A folding arm lifts a lamp and a camera above a sludge robot. This part is its main beam. Positions are from the pivot, with the arm folded level toward the rear.

- Pivot: a 12 mm pin in flanged bushes of 16 mm outside, rims 1.5 mm thick, between cheeks 44 mm apart. A boss of 22 mm diameter, welded between the beam's sides, holds the bushes.
- At 450 mm an end piece with the heads is joined on, bent down by 16 degrees. The lamp sits about 650 mm from the pivot, and 49 mm to one side of the beam's middle.
- An actuator of 42 mm diameter lies under the beam. It takes hold at 420 mm, 38 mm below the pivot's level, and pushes with up to 1,200 N on a lever of up to 111 mm.
- Three 6 mm cables run along the beam, protected, and come out upward at the pivot. Their plugs are fitted beforehand.
- Worst case: the lamp jams while the actuator pushes.
- Wastewater; 60 a year.

The beam must be stiff and light, and hide three cables that already have plugs. A closed tube would have to be threaded. A channel with its open side down takes the cables from below and drains itself. I laser-cut it from 3 mm 304 sheet and fold it.

It is 40 mm wide: with two bush rims that makes 43 mm between the cheeks. It is 32 mm high, and its lower edges lie 13 mm below the pivot, 4 mm clear of the actuator.

If the lamp jams, the actuator's 1,200 × 0.111 = 133 N m put 205 N on it. Just behind the actuator's hold, where 6 mm holes weaken the sides, that bends the beam with 205 × 0.22 = 45 N m, or about 36 MPa. As the lamp sits to one side, the same force also twists the beam with 205 × 0.049 = 10 N m. An open channel is weak in that: it adds about 41 MPa of shear. Together they make some 80 MPa, against a yield of 205 MPa.

The rear end is cut at 8 degrees, half the bend, so the end piece meets it in a mitre. A window 22 mm wide over the pivot lets the cables out. Its edges lie 3 mm from the folds, too near for the folding die to bear on, so its blank stays in on small tabs and is cut out after folding. The 16 mm pivot holes are reamed after welding. Top and sides also have slots and small holes.

The model, in CadQuery:

```python
"""Arm channel. Its pivot is the origin; it lies toward -X, open side down."""

from math import radians, tan
import cadquery as cq

ARM_W, ARM_H, ARM_T, ARM_TOP, ARM_L, ARM_NOSE = 40, 32, 3, 19, 450, 16
TIP_BEND = 16
FLANGE_LINE = 19
ARM_SLOTS, ARM_HOLES, ARM_SLOT_L = (-353, -222, -92), (-287, -162), 88
ARM_BUSH_D = 16


def channel(width, depth, t, length):
    """A folded channel along +X: its back is on top, its legs stand on the XY plane, inside radius t."""
    outer = (
        cq.Workplane("XY")
        .box(length, width, depth, centered=(False, True, False))
        .edges("|X and >Z")
        .fillet(2 * t)
    )
    inner = (
        cq.Workplane("XY")
        .box(length, width - 2 * t, depth - t, centered=(False, True, False))
        .edges("|X and >Z")
        .fillet(t)
    )
    return outer.cut(inner)


MITRE = tan(radians(TIP_BEND / 2))

length = ARM_NOSE + ARM_L - 2 * ARM_T * MITRE
body = channel(ARM_W, ARM_H, ARM_T, length).translate((ARM_NOSE - length, 0, ARM_TOP - ARM_H))

tip = (
    cq.Workplane("XZ")
    .polyline([(-ARM_L, ARM_TOP), (-ARM_L, ARM_TOP - ARM_H), (ARM_H * MITRE - ARM_L, ARM_TOP - ARM_H)])
    .close()
    .extrude(ARM_W, both=True)
)
flange_cuts = (
    cq.Workplane("XZ")
    .circle(ARM_BUSH_D / 2)
    .extrude(ARM_W, both=True)
    .pushPoints([(x + 20, ARM_TOP - FLANGE_LINE) for x in ARM_SLOTS[:2]])
    .slot2D(ARM_SLOT_L, 4)
    .extrude(ARM_W, both=True)
    .pushPoints([(x, ARM_TOP - FLANGE_LINE) for x in (-432, -410, -392, -268)])
    .circle(3)
    .extrude(ARM_W, both=True)
)
back_cuts = (
    cq.Workplane("XY", origin=(0, 0, ARM_TOP))
    .pushPoints([(x, 0) for x in ARM_SLOTS])
    .slot2D(ARM_SLOT_L, 7)
    .extrude(-ARM_T)
    .pushPoints([(x, 0) for x in ARM_HOLES])
    .circle(4)
    .extrude(-ARM_T)
)
# the cables come out over the boss
cable_exit = (
    cq.Workplane("XY", origin=(ARM_NOSE, 0, ARM_TOP))
    .rect(104, 22)
    .extrude(-ARM_T)
    .edges("|Z")
    .fillet(4)
)

result = body.cut(tip).cut(flange_cuts).cut(back_cuts).cut(cable_exit)
```
